Ten spacers hold the two aluminium plates of a small walking robot 29.3 mm apart, and some show in the open band between the plates. Each is fixed by an M2 x 6 screw through the 1.52 mm lower plate and another through the 1.21 mm upper one; at two places the upper screw is an M2 x 8 through 3.61 mm, and all pass 2.4 mm holes. A blocked leg beside a spacer can push the upper plate sideways with 60 N; the robot lives indoors, and 600 spacers are needed a year.

A round bar with a thread in each end does the whole job, so it is turned from 4 mm aluminium 6061 and polished, since some are in view.

If one post took all 60 N, held square at both ends, it would bend with 60 x 14.65 = 880 N mm. At the tapped end, a 4 mm ring round a 2 mm hole, that is about 150 MPa, below the 240 or so at which 6061-T6 yields.

The deepest screw enters 1.21 mm short of its 6 mm length, so 4.8 mm. I tap 6 mm and drill to 7.5 mm, which keeps any screw from bottoming before it clamps. The length of 29.3 mm sets the plates' distance, so both ends are faced. A 0.2 mm chamfer takes off the burr.

The part in OpenSCAD (millimetres):

```openscad
// Post.

$fn = 96;

POST_L = 29.3;
POST_D = 4;
POST_TAP = 6;
POST_DRILL = 7.5;
TAP_D = 2;
DRILL_D = 1.6;
CHAMFER = 0.2;
eps = 0.01;

module chamfered_rod(d, l, c) {
    rotate_extrude()
        polygon([
            [0, 0], [d / 2 - c, 0], [d / 2, c],
            [d / 2, l - c], [d / 2 - c, l], [0, l]
        ]);
}

module post() {
    difference() {
        chamfered_rod(POST_D, POST_L, CHAMFER);
        for (hole = [[TAP_D, POST_TAP], [DRILL_D, POST_DRILL]]) {
            d = hole[0];
            deep = hole[1];
            translate([0, 0, -eps])
                cylinder(d = d, h = deep + eps);
            translate([0, 0, POST_L - deep])
                cylinder(d = d, h = deep + eps);
        }
    }
}

post();
```
